This piece closes the underside of a fibre transceiver's cast body, and must also press a latch lever's front arm upward with 0.7 to 1 N. In mm from the cage stop, centreline and body underside, the body is 13.1 wide over its recessed sides and 13.55 overall, with its rim 0.2 up as far as 6.8 behind; from there to 34.8 its side walls end 1.0 up, which leaves room for a bend, and behind that they reach down to the underside, 12.2 apart. It offers pockets 0.7 deep, ahead of the stop and beyond 3.4 from the centreline, and side windows 18.4 to 20.45 behind and 2.15 to 6.5 up. The lever's arm is 7.1 ahead and 0.2 below the underside, and sinks 0.7 at release; its post passes through from 2.57 to 5.02 behind, with 0.12 of play forward. The post is 2.65 wide over its first 0.9 and then narrows to 1.2, and the lever's tail rests on this piece beside the post's narrow end. Everything beyond 37.1 behind stays open, and a live card lies 2.25 up. We need 200,000 a year, for 0 to 70 °C.

One strip of 0.2 mm stainless spring steel 301 can be both lid and spring, so a progressive die makes the two together.

A leaf 5 mm wide runs forward from the floor to the lever's arm. It is bent 3.5° further up than it sits, which gives the preload. With a rigid root that would be about 2 N (4.6 N/mm × 0.46 mm); the floor behind the leaf bends too and lowers it, so the force must be measured. Flat toes beside it slide 0.7 mm into the body's pockets.

The side walls carry tabs 1.6 mm wide that lean in by 0.45 mm and click into the windows. They stop the cover from sliding back or dropping. Each springs about 0.42 mm over 4.4 mm of length during fitting. That is about 1,270 MPa if the wall stays still, so the wall must spread as well, and this needs a trial.

The post's hole is 3.1 mm wide at the front and long enough for the sliding fit. It narrows to 1.6 mm at its rear end, which leaves floor for the lever's tail to rest on. At the rear a lip turns up to close the hollow and ends 0.6 mm below the card.

The part in CadQuery (millimetres):

```python
"""Cover. x runs across from the centreline, y to the rear from the cage stop, and z up from 0.9 below the body's underside.

The leaf is drawn as it sits under load; the die bends it 3.5 degrees further up.
"""

import cadquery as cq

HALF_W, BODY_H, REAR_Y = 13.55 / 2, 8.55, 47.5
BOTTOM_Z = 0.9
TOP_Z = BOTTOM_Z + BODY_H
OPENING_Y = 37.1
STOP_Y = -2.0
POST_Y = 2.57
POST_L = 2.45
WAIST_PLAY = 0.12
COVER_R, COVER_T, COVER_Y, WALL_Z, EAR_Y, EAR_Z = 0.8, 0.2, (6.9, 33.8), 7.9, (15.0, 23.0), 8.6
COVER_X, COVER_Z, RIM_Z = HALF_W - COVER_T / 2, BOTTOM_Z + COVER_T / 2, BOTTOM_Z + COVER_T
APRON_X = 5.7
APRON_Y = 0.4
FLOOR_X = 5.5
TAIL_LIP_Z = 2.55
PILOT_D = 1.5
PILOT_Y = 34.5
LEAF_X, LEAF_Z, LEAF_TIP_Y = 2.5, 0.6, -7.6
WING_X, WING_Y = 5.5, (-6.8, -4.6)  # the leaf's wings end 0.9 ahead of the latch lever's bearings
TOE_X = 4.0
TOE_L = 0.7
TAB_Y = 19.5
TAB_W = 1.6
TAB_Z = (3.2, 7.6)
TAB_IN = 0.45
TAB_SLIT = 0.8
COVER_SECTION = [(-COVER_X, EAR_Z), (-COVER_X, COVER_Z), (COVER_X, COVER_Z), (COVER_X, EAR_Z)]
COVER_SPINE = [(LEAF_TIP_Y, LEAF_Z), (-1.0, LEAF_Z), (0.1, COVER_Z), (OPENING_Y - COVER_T / 2, COVER_Z), (OPENING_Y - COVER_T / 2, TAIL_LIP_Z)]
SPINE_R = [COVER_R, COVER_R, 1.2]
TAB_PATH = [(COVER_X, TAB_Z[1] + 0.3), (COVER_X, TAB_Z[1] - 0.1), (COVER_X - TAB_IN, TAB_Z[0])]
LEAF_PLAN = [(LEAF_X, LEAF_TIP_Y, 0.3), (LEAF_X, WING_Y[0], 0.3), (WING_X, WING_Y[0], 1), (WING_X, WING_Y[1], 1), (LEAF_X, WING_Y[1], 0.4), (LEAF_X, APRON_Y, 0.6)]
TOE_PLAN = [(TOE_X, APRON_Y, 0.4), (TOE_X, -TOE_L, 0.2), (APRON_X, -TOE_L, 0.2)]
APRON_PLAN = [(APRON_X, COVER_Y[0] - 0.9), (FLOOR_X, COVER_Y[0] - 0.5)]
POST_HOLE = [(1.55, POST_Y - WAIST_PLAY - TOE_L - 0.1, 0.4), (1.55, POST_Y + 1.0), (0.8, POST_Y + POST_L + 0.3, 0.2)]


def span(plane, u, v):
    """A rectangle from u[0] to u[1] and from v[0] to v[1]."""
    return cq.Workplane(plane).moveTo(sum(u) / 2, sum(v) / 2).rect(abs(u[1] - u[0]), abs(v[1] - v[0]))


def outline(*corners):
    """A polygon through (u, v) or (u, v, radius) corners, counterclockwise."""
    shape = cq.Sketch().polygon([c[:2] for c in (*corners, corners[0])])
    for u, v, r in (c for c in corners if len(c) == 3 and c[2]):
        shape = shape.reset().vertices(cq.selectors.NearestToPointSelector((u, v, 0))).fillet(r)
    return shape.reset()


def both_sides(half):
    return [*half, *[(-u, *rest) for u, *rest in reversed(half)]]


def across(y):
    """The sketch plane (x, z) at y. It faces the front."""
    return cq.Workplane("XZ", origin=(0, y, 0))


def strip(path, t, radii):
    """The section of bent sheet: path is its middle line, radii are inside."""
    steps = [(cq.Vector(*b) - cq.Vector(*a)).normalized() for a, b in zip(path, path[1:])]
    right, left = [], []
    for (u, v), a, b, r in zip(path, [steps[0], *steps], [*steps, steps[-1]], [0, *radii, 0]):
        miter = (a + b) * (t / 2 / (1 + a.dot(b)))
        turn = a.cross(b).z
        right.append((u + miter.y, v - miter.x, r + t if turn > 0 else r))
        left.append((u - miter.y, v + miter.x, r + t if turn < 0 else r))
    return outline(*right, *reversed(left))


# floor with leaf tongue and rear lip; the toes beside the leaf stay flat
cover = cq.Workplane("YZ").placeSketch(strip(COVER_SPINE, COVER_T, SPINE_R)).extrude(APRON_X, both=True)
toes = (
    span("XY", ((LEAF_X + TOE_X) / 2, APRON_X), (STOP_Y, APRON_Y))
    .extrude(RIM_Z)
    .mirror("YZ", union=True)
)
cover = cover.cut(toes).union(toes.cut(toes.translate((0, 0, -COVER_T))))
plan = outline(*both_sides([*LEAF_PLAN, *TOE_PLAN, *APRON_PLAN, (FLOOR_X, OPENING_Y + 1)]))
cover = cover.intersect(cq.Workplane("XY").placeSketch(plan).extrude(TOP_Z))

# side walls
walls = (
    across(COVER_Y[1])
    .placeSketch(strip(COVER_SECTION, COVER_T, [COVER_R, COVER_R]))
    .extrude(COVER_Y[1] - COVER_Y[0])
)
cover = cover.union(walls)
for y, z in (
    ((0, EAR_Y[0]), (WALL_Z, TOP_Z)),
    ((EAR_Y[1], REAR_Y), (WALL_Z, TOP_Z)),
    ((TAB_Y - TAB_W / 2 - TAB_SLIT, TAB_Y + TAB_W / 2 + TAB_SLIT), (TAB_Z[0] - TAB_SLIT, TAB_Z[1])),
):
    cover = cover.cut(span("YZ", y, z).extrude(HALF_W, both=True))
tab = across(TAB_Y).placeSketch(strip(TAB_PATH, COVER_T, [COVER_R])).extrude(TAB_W / 2, both=True)
cover = cover.union(tab).union(tab.mirror("YZ"))

# holes for the post and for the die's pilot, notch in the lip
cover = (
    cover
    .cut(cq.Workplane("XY").placeSketch(outline(*both_sides(POST_HOLE))).extrude(TAIL_LIP_Z))
    .cut(cq.Workplane("XY").moveTo(0, PILOT_Y).circle(PILOT_D / 2).extrude(TAIL_LIP_Z))
    .cut(across(OPENING_Y).moveTo(0, TAIL_LIP_Z).circle(PILOT_D / 2).extrude(1))
)

result = cover
```
